Needed: the barrel of a ball screw cylinder, 600 a year. It guides the piston, stops it from turning and ties the front cover to the bearing block.
- Cover and block: each has a 49.92 mm spigot, 3 mm long, and four M8 screws on a 46.5 mm square that reach 15.5 mm into the barrel.
- Piston with nut: 26 mm long at bore size, on 49.85 mm acetal bands. It travels 208 mm, stopping 5 mm from the barrel's front face and 8 mm from its rear face.
- Two opposite acetal keys, 9.9 mm wide, reach 28.5 mm from the axis. Torque 3.8 N m, screw lead 10 mm, lost motion 0.02 mm at most.
- At home a grease nipple stands 17 mm ahead of the rear face, square to the keys. An M8x1 breather closes its access.
- Drop-in switches sense a magnet on the piston. Slot: 5.2 mm mouth, 6.8 mm inside, 5 mm deep.
- Thrust 718 N working, 2,150 N peak.
- Room: 70 x 70 mm.

Length follows from the travel: 5 + 26 + 208 + 8 = 247 mm.

An extruded 6063 section, 64 mm square, supplies the bore, the keyways, a switch slot in each side and a screw port in each corner. Aluminium also lets the magnet's field through to the switches. The die leaves stock in bore and keyways, which are then honed to 50 mm and broached to 10 mm. A 20 µm anodised layer protects them from the sliding bands and keys.

- The keys have 0.1 mm of play at about 27 mm radius. That costs 0.1 / 27 x 10 / 2π = 0.006 mm of travel.
- Keyways 29 mm deep from the axis clear the keys by 0.5 mm and leave 3 mm of wall.
- The corner ports come out at M8 core size, so they only need tapping, 18 mm deep at each end.
- A 1 mm lead-in at each mouth helps bands and spigots enter.
- One M8x1 port, 230 mm from the front, serves both breather and grease nozzle.
- At working thrust the barrel stretches 718 x 247 / (1,750 x 69,000) = 0.0015 mm.

CAD program (CadQuery, mm):

```python
"""Barrel."""

import cadquery as cq

STROKE = 200
HOME = -5
OVERRUN = 4  # room to switch and brake beyond each end of the stroke
LIMITS = (HOME - OVERRUN, HOME + STROKE + OVERRUN)
CORE = {3: 2.5, 4: 3.3, 5: 4.2, 6: 5, 8: 6.8}
FLANGE_T = 18
BODY = 64
BODY_R = 5
BOLT_SQUARE = 46.5
COVER_L = 30
BARREL_L = 247
SLOT_OFFSET, SLOT_MOUTH = 13, 5.2
SLOT_W, SLOT_DEPTH, SLOT_LIP, DIE_R = 6.8, 5, 1.5, 0.35  # for the user's drop-in T-slot switches
BORE, SPIGOT_L, BARREL_TAP = 50, 3, 18
KEY_W = 10
KEYWAY_TOP = 29
BORE_LEAD_IN = 1
PORT_M = 8  # with the rod at home and the breather out, a grease gun's nozzle reaches the nut's nipple here
NUT_FLANGE_T = 10
REAR_BUMPER = (18, 27, 6)
BUMPER_SEAT = (27.5, 1)
X_BARREL = FLANGE_T + COVER_L
X_BLOCK = X_BARREL + BARREL_L
X_BUMPER = X_BLOCK - SPIGOT_L + BUMPER_SEAT[1] - REAR_BUMPER[2]
X_NUT = X_BUMPER + LIMITS[0] - NUT_FLANGE_T
PORT_Z = X_NUT + NUT_FLANGE_T / 2 - HOME - X_BARREL


def grid(w, h):
    return [(-w / 2, -h / 2), (w / 2, -h / 2), (w / 2, h / 2), (-w / 2, h / 2)]


BOLTS = grid(BOLT_SQUARE, BOLT_SQUARE)


def in_slot(edge):
    """True for the slots' long edges, False for those at the body's rounded corners."""
    c = edge.Center()
    return min(abs(c.x), abs(c.y)) < SLOT_OFFSET + SLOT_W


# The extruded section: one switch slot in each side, a screw port in each corner.
barrel = cq.Workplane("XY").rect(BODY, BODY).extrude(BARREL_L).edges("|Z").fillet(BODY_R)

slot = (
    cq.Workplane("XY")
    .moveTo(BODY / 2 - SLOT_DEPTH, SLOT_OFFSET)
    .rect(SLOT_DEPTH, SLOT_MOUTH, centered=(False, True))
    .extrude(BARREL_L)
    .moveTo(BODY / 2 - SLOT_DEPTH, SLOT_OFFSET)
    .rect(SLOT_DEPTH - SLOT_LIP, SLOT_W, centered=(False, True))
    .extrude(BARREL_L)
)
for angle in (0, 90, 180, 270):
    barrel = barrel.cut(slot.rotate((0, 0, 0), (0, 0, 1), angle))
barrel = barrel.edges("|Z").filter(in_slot).fillet(DIE_R)

bore = cq.Workplane("XY").circle(BORE / 2).extrude(BARREL_L)
ports = cq.Workplane("XY").pushPoints(BOLTS).circle(CORE[8] / 2).extrude(BARREL_L)
keyways = cq.Workplane("XY").rect(KEY_W, 2 * KEYWAY_TOP).extrude(BARREL_L).edges("|Z").fillet(DIE_R)
barrel = barrel.cut(bore).cut(ports).cut(keyways)

# Bore lead-in and screw holes at both ends
for z, inward in ((0, 1), (BARREL_L, -1)):
    lead_in = cq.Solid.makeCone(
        BORE / 2 + BORE_LEAD_IN,
        BORE / 2 + BORE_LEAD_IN - SPIGOT_L,
        SPIGOT_L,
        cq.Vector(0, 0, z),
        cq.Vector(0, 0, inward),
    )
    screws = (
        cq.Workplane("XY", origin=(0, 0, z))
        .pushPoints(BOLTS)
        .circle(8 / 2)
        .extrude(inward * BARREL_TAP)
    )
    barrel = barrel.cut(cq.Workplane(obj=lead_in)).cut(screws)

port = cq.Workplane("YZ", origin=(BODY / 2, 0, PORT_Z)).circle(PORT_M / 2).extrude(-BODY / 4)

result = barrel.cut(port)
```
